The front electronics of a spraying drone need a rain and spray cover, 4,000 a year, that lifts off for service and stands rotor downwash. From the ground under the rotor centre (x right, y aft, z up, mm), it rests on two spacers at (±40,-410), top z 313.5, and on two brackets at (±119,-205), top z 347, each with a 4.2 mm tapping screw from below. It must clear a computer 90 x 56 at y -346, top z 321.5, and two 40 mm arm tubes at z 265 that leave sideways at about (±157,-305); it laps a nose piece 313 wide that ends at y -345, and leaves open a keypad 84 x 32 at y -209, whose keys reach z 394.

A large thin cover with bosses, repeated 4,000 times a year, is an injection moulding. I choose PC for toughness, in a grade blended with PBT because crop chemicals attack plain PC.

The wall is 2.5 mm, but thins to about 2.2 mm on the shoulders beside the seams and to about 1.8 mm under the seams, which are 0.7 mm deep. A broad flat top would drum in the downwash, so the centre panel is crowned by 4 mm between two shallow seams, and the shoulders fall away to steep cheeks. The cheeks reach down to z 231 at the front, where they lap the nose piece with 1 to 3 mm of room a side, then arch up over the arm tubes. At the rear edge a notch about 92 mm wide at its front leaves some 4 mm beside the keypad.

Four bosses, 8.4 mm at the tip, come straight down to the spacers and brackets, so they draw with the core and no screw shows from above. Their pilot holes are blind, which keeps rain out. The trimmed edges leave the mould little shut-off angle, so the tool will need care there.

CAD program (CadQuery, mm):

```python
"""Canopy."""

import math
import cadquery as cq

WALL = 2.5
DRAFT = 1
PIN_DRAFT = 0.6
PILOT_LARGE = 3.3
BOSS_LARGE = 8.4
ARM_Z = 265
CLAMP_H = 26
PLATE_T = 2.5
UPPER_Z = ARM_Z + CLAMP_H
DECK_Z = UPPER_Z + PLATE_T
CANOPY_ROWS = [(-460, 113, 297, 160, 262), (-420, 107, 325, 160, 283), (-380, 101, 348, 160, 302), (-340, 95, 366, 160, 318),
               (-300, 90, 379, 157, 331), (-260, 85, 387, 149, 343), (-220, 81, 391, 137, 354), (-180, 77, 391, 122, 363)]
CANOPY_CROWN, CANOPY_SKIRT_Z, CANOPY_REAR, SEAM_W, SEAM_DEPTH = 4, 215, -188, 2, 0.7
CANOPY_PLAN = [(73, -449), (106, -415), (170, -353), (170, CANOPY_REAR), (50, CANOPY_REAR), (44, -226)]
CANOPY_ARCH = [(-170, 347.5), (-222, 347.5), (-234, 331), (-285, 322), (-318, 307), (-339, 288), (-340, 240), (-346, 231), (-470, 231), (-470, 200), (-170, 200)]
CANOPY_FRONT_BOSS, CANOPY_REAR_BOSS, CANOPY_SPACER = (40, -410), (119, -205), 20
STAY_TOP = 347


def tan(degrees):
    return math.tan(math.radians(degrees))


def both(points):
    """Points of the right side and their twins on the left."""
    return [(side * x, *rest) for x, *rest in points for side in (1, -1)]


def closed(half):
    """A symmetric outline from its right half."""
    return [*half, *((-x, *rest) for x, *rest in reversed(half))]


def turned(profile):
    """A body of revolution about z from (radius, z) points."""
    return cq.Workplane("XZ").polyline(profile).close().revolve(360, (0, 0, 0), (0, 1, 0))


def post(d, root, tip, angle=DRAFT):
    """A round post along z, d across at its tip and growing toward its root."""
    return turned([(0, root), (d / 2 + abs(tip - root) * tan(angle), root), (d / 2, tip), (0, tip)])


def drafted(points, root, tip, angle=DRAFT):
    """A counterclockwise outline raised along z from root to tip, narrowing by the draft angle with sharp corners."""
    up = cq.Vector(0, 0, 1)
    inset = abs(tip - root) * tan(angle)
    foot = [cq.Vector(x, y, root) for x, y in points]
    head = []
    for before, corner, after in zip([foot[-1], *foot], foot, [*foot[1:], foot[0]]):
        u, v = (corner - before).normalized(), (after - corner).normalized()
        head.append(corner + up.cross(u + v) * (inset / (1 + u.dot(v))) + up * (tip - root))
    sides = [[foot[k - 1], foot[k], head[k], head[k - 1]] for k in range(len(foot))]
    faces = [cq.Face.makeFromWires(cq.Wire.makePolygon(loop, close=True)) for loop in [foot, head, *sides]]
    return cq.Workplane(obj=cq.Solid.makeSolid(cq.Shell.makeShell(faces)))


def canopy_body(inset=0):
    """The canopy's form before it is trimmed: a crowned centre panel between two seams, shoulders and cheeks."""
    sections = []
    for k, (y, seam_x, seam_z, edge_x, edge_z) in enumerate(CANOPY_ROWS):
        before, after = CANOPY_ROWS[max(k - 1, 0)], CANOPY_ROWS[min(k + 1, len(CANOPY_ROWS) - 1)]
        rise, fall = (after[2] - before[2]) / (after[0] - before[0]), (seam_z - edge_z) / (edge_x - seam_x)
        top = seam_z - inset * math.hypot(1, rise, fall / 2)
        seam = [(seam_x, top)] if inset else [(seam_x - SEAM_W, top), (seam_x - SEAM_W / 2, top - SEAM_DEPTH), (seam_x, top)]
        half = [*seam, (edge_x - inset, edge_z + inset * (fall - math.hypot(1, rise, fall))), (edge_x - inset + (edge_z - CANOPY_SKIRT_Z) * tan(DRAFT), CANOPY_SKIRT_Z - inset)]
        section = (
            cq.Workplane("XZ", origin=(0, y, 0))
            .polyline(closed(half))
            .threePointArc((0, top + CANOPY_CROWN), half[0])
            .close()
        )
        sections.append(section.val())
    return cq.Workplane(obj=cq.Solid.makeLoft(sections))


def canopy_trim():
    arch = cq.Workplane("YZ").polyline(CANOPY_ARCH).close().extrude(200, both=True)
    return drafted(closed(CANOPY_PLAN), CANOPY_SKIRT_Z, CANOPY_SKIRT_Z + 200, PIN_DRAFT).cut(arch)


def canopy_bosses():
    bosses = cq.Workplane("XY")
    for at, z, depth in ((CANOPY_FRONT_BOSS, DECK_Z + CANOPY_SPACER, 17.5), (CANOPY_REAR_BOSS, STAY_TOP, 15)):
        boss = post(BOSS_LARGE, z + 40, z, PIN_DRAFT).cut(post(PILOT_LARGE - 0.2, z, z + depth, PIN_DRAFT))
        for x, y in both([at]):
            bosses = bosses.union(boss.translate((x, y, 0)))
    return bosses.intersect(canopy_body(WALL / 2))


result = (
    canopy_body()
    .intersect(canopy_trim())
    .cut(canopy_body(WALL))
    .union(canopy_bosses())
)
```
